Design the piece between a cabinet leg and the concrete floor. The leg is a steel angle with 102 mm flanges, 5 mm thick, and an outside corner radius of 10 mm. Measure from its two outer faces.

The cabinet is 712 mm square, and its four M12 floor anchors stand on a 600 mm square centred under it. Each anchor is therefore 56 mm in from both outer faces. Anchors are drilled on site, so expect them 1 mm out of place. Nothing may stick out past the leg's outer faces, where people walk.

The worst load is 1,340 N downward, when two legs carry the whole cabinet. The floor is often wet with coolant. Quantity: 1,600 a year.

A flat plate is enough here. It covers the leg's full 102 x 102 mm footprint and no more, so nothing sticks out to trip on. The outer corner has the leg's 10 mm radius, which lets the weld follow one line round it.

The anchor hole is 14 mm for an M12, so the anchor may stand 1 mm off in any direction. Its centre is 51 mm from the leg's inner faces, which leaves room for a washer and a socket.

I choose 5 mm S235, the leg's own thickness, so the weld joins equal sections. It is laser-cut in one pass with no bend, and powder-coated after welding. Pressure on the floor is 1,340 N over about 10,200 mm², or 0.13 N/mm², which concrete carries easily.

The part in OpenSCAD (millimetres):

```openscad
// Foot.

$fn = 96;

PLATE = 5;
ANCHOR_HOLE = 14;  // for an M12 floor anchor
LEG_W = 102;
ANCHOR_IN = 56;

eps = 0.1;

module outline() {
    r = 2 * PLATE;
    hull() {
        translate([r, r]) circle(r);
        translate([r, 0]) square([LEG_W - r, LEG_W]);
        translate([0, r]) square([LEG_W, LEG_W - r]);
    }
}

module foot() {
    difference() {
        linear_extrude(PLATE) outline();
        translate([ANCHOR_IN, ANCHOR_IN, -eps])
            cylinder(d = ANCHOR_HOLE, h = PLATE + 2 * eps);
    }
}

foot();
```
